Two hand guns, one for rinsing water and one for nitrogen, need a place on the side wall of a solvent filling chamber, from which either can be taken with one hand. Each weighs 160 g and has a 14 mm nozzle, 50 mm long and tapered at the tip, below a 28 mm shoulder; its grip and hose hang to one side and try to tilt it. The holder, of which 20 are needed a year, is to be joined to an upright 10 mm polypropylene wall with its top 1000 mm above the floor, must not reach the chamber's front opening, which begins 100 mm out from that wall, and gets wet with water and isopropanol.

A level plate with two holes is enough: the nozzle drops in and the shoulder rests on top, so nothing has to be unhooked. It is milled from 15 mm polypropylene sheet, which welds to the wall and stands both liquids.

The holes are 14.5 mm, 0.5 mm wider than the nozzle, and the tapered tip finds them easily. Thickness matters more for guiding than for strength. Over 15 mm that play lets a gun tilt by about 2°; over 10 mm it would be 3°. The guns' weight is only 2 x 0.16 kg x 9.81 = 3 N.

The holes are 80 mm apart and 40 mm from the wall, which leaves 52 mm between the shoulders and 26 mm behind them. The plate stands out 70 mm, clear of the front opening, and its outer corners are rounded to 15 mm for passing hands. Its rear edge goes 3 mm into a groove in the wall, which sets its height for welding.

The part in CadQuery (millimetres):

```python
"""Holster. The origin lies on the wall's face, midway between the holes; z = 0 is the plate's top, 1000 above the floor."""

import cadquery as cq

SIDES = (-1, 1)
THICK = 15
GROOVE = 3
GUN_PITCH = 80

holster = (
    cq.Workplane("XY")
    .box(70 + GROOVE, 2 * GUN_PITCH, THICK, centered=False)
    .translate((-70, -GUN_PITCH, -THICK))
    .edges("|Z and <X")
    .fillet(15)
)

holes = (
    cq.Workplane("XY")
    .pushPoints([(-40, s * GUN_PITCH / 2) for s in SIDES])
    .circle(14.5 / 2)
    .extrude(-THICK)
)

result = holster.cut(holes)
```
